A climbing robot holds itself on palm trunks by two driven rollers. We need their gripping surface.

- The core is a plastic hourglass 160 mm long. Its surface is an arc 3 mm below the finished one, which runs from 28 mm radius in the middle to 56 mm at the ends. A 2 mm wide lip of 56 mm radius stands at each end.
- Trunks are 60 to 130 mm thick, with wet, rough or mossy bark, and cross the roller at its middle.
- The roller presses with up to 450 N and drives with up to 10 N m, in both directions.
- It mustn't creep or peel off the core.
- Yearly need: 3,000.

Grip on wet bark asks for a soft material with edges and somewhere for water and moss to go. I choose natural rubber and cure it directly on the primed core. The bond then carries the drive over the whole surface, and the core's lips cover the rubber's ends, where peeling would start.

Of the 3 mm, 1.2 mm is a closed sleeve and 1.8 mm is blocks. There are 56 rows round the roller; at the waist each is 1.8 mm wide on a pitch of 3.1 mm. Twenty-five V-shaped ring grooves, 4.6 mm apart, cut the rows into short blocks, so there are edges against slipping sideways as well. They cover the middle 112 mm, where trunks bear. Beyond that the rows run on plain.

The surface's arc has a radius of 128 mm. Even the thickest trunk, with 65 mm, settles at the waist and doesn't ride on the rims.

The part in FreeCAD (millimetres):

```python
"""Drive tread."""

import math
import FreeCAD as App
import Part
from FreeCAD import Vector

CORNER_R = 1.5
DRIVE_ROLLER = (80, 28, 56, 56, 25)
LIP = 2
LIP_DRAFT = 0.8
TREAD = 3
BLOCK = 1.8
RING_PITCH = 4.6
RING_GROOVE = 2
ROW_SHARE = 0.58


def tan(degrees):
    return math.tan(math.radians(degrees))


def slab(points, along):
    """A prism on the closed outline through the points."""
    return Part.Face(Part.makePolygon(points + points[:1])).extrude(along)


def crown_arc(roller):
    """The radius of the arc from the waist to the rims."""
    half, waist, rim = roller[:3]
    return (half ** 2 + (rim - waist) ** 2) / (2 * (rim - waist))


def crown(roller, z):
    """The tread's radius at z: an arc from the waist to the rims."""
    arc = crown_arc(roller)
    return roller[1] + arc - math.sqrt(arc ** 2 - z ** 2)


def contour(roller, under, z0, z1):
    """The arc that lies so far under the tread, from z0 to z1."""
    return Part.Arc(*[Vector(crown(roller, z) - under, 0, z) for z in (z0, (z0 + z1) / 2, z1)])


def between(*pieces):
    """A face through arcs and points, joined by straight lines."""
    edges = []
    for piece, following in zip(pieces, pieces[1:] + pieces[:1]):
        if isinstance(piece, Vector):
            start = piece
        else:
            edges.append(piece.toShape())
            start = piece.EndPoint
        end = following if isinstance(following, Vector) else following.StartPoint
        if not start.isEqual(end, 1e-6):
            edges.append(Part.LineSegment(start, end).toShape())
    return Part.Face(Part.Wire(edges))


def spun(face, arc=360):
    """The face revolved about Z, centred on +x."""
    axis = Vector(0, 0, 1)
    return face.rotated(Vector(0, 0, 0), axis, -arc / 2).revolve(Vector(0, 0, 0), axis, arc)


def core_skin(roller):
    half, waist, rim = roller[:3]
    end = half - LIP - LIP_DRAFT
    arc = crown_arc(roller)

    # The corner's rounding touches the lip's flank and the contour
    corner = Vector(crown(roller, end) - TREAD, 0, end)
    flank = (Vector(rim, 0, half - LIP) - corner).normalize()
    normal = Vector(flank.z, 0, -flank.x)
    middle = Vector(waist + arc - TREAD, 0, 0)
    start = corner + normal * CORNER_R
    offset = start - middle
    b = offset.dot(flank)
    c = offset.dot(offset) - (arc - CORNER_R) ** 2
    centre = start + flank * (-b - math.sqrt(b ** 2 - c))
    on_flank = centre - normal * CORNER_R
    outward = (centre - middle).normalize()
    on_contour = middle + outward * arc
    crest = centre + (outward - normal).normalize() * CORNER_R

    upper = [on_contour, crest, on_flank]
    lower = [Vector(p.x, 0, -p.z) for p in reversed(upper)]
    return spun(between(
        Vector(0, 0, -half), Vector(rim, 0, -half), Vector(rim, 0, LIP - half),
        Part.Arc(*lower),
        contour(roller, TREAD, -on_contour.z, on_contour.z),
        Part.Arc(*upper),
        Vector(rim, 0, half - LIP), Vector(rim, 0, half), Vector(0, 0, half)))


roller = DRIVE_ROLLER

half, _, rim, rows, rings = roller
end, foot = half - LIP, BLOCK + 0.8
grooves = [(k - (rings - 1) / 2) * RING_PITCH for k in range(rings)]
plain = (end + grooves[-1]) / 2
crest = [(-end, 0.3), (-plain, 0)]
for z in grooves:
    crest += [(z - RING_GROOVE / 2, 0), (z, BLOCK - 0.4), (z + RING_GROOVE / 2, 0)]
crest += [(plain, 0), (end, 0.3)]

profile = [Vector(crown(roller, z) - dip, -4, z) for z, dip in crest]
profile += [Vector(crown(roller, k * end / 8) - foot, -4, k * end / 8) for k in range(8, -9, -1)]
row = slab(profile, Vector(0, 8, 0))
wide = 2 * rim * tan(ROW_SHARE * 180 / rows)
row = row.common(slab([Vector(0, 0, -half), Vector(2 * rim, -wide, -half), Vector(2 * rim, wide, -half)], Vector(0, 0, 2 * half)))
row = row.fuse(spun(between(contour(roller, BLOCK, -end, end), Vector(1, 0, end), Vector(1, 0, -end)), 360 / rows))
row = row.cut(core_skin(roller))
faces = sorted(row.Faces, key=lambda f: abs(f.CenterOfMass.y / f.CenterOfMass.x))[:-2]

tread = Part.Compound([f.copy().rotated(Vector(0, 0, 0), Vector(0, 0, 1), 360 * (k + 0.5) / rows) for k in range(rows) for f in faces])
tread.sewShape()

result = Part.Solid(tread.Shells[0])
Part.show(result)
```
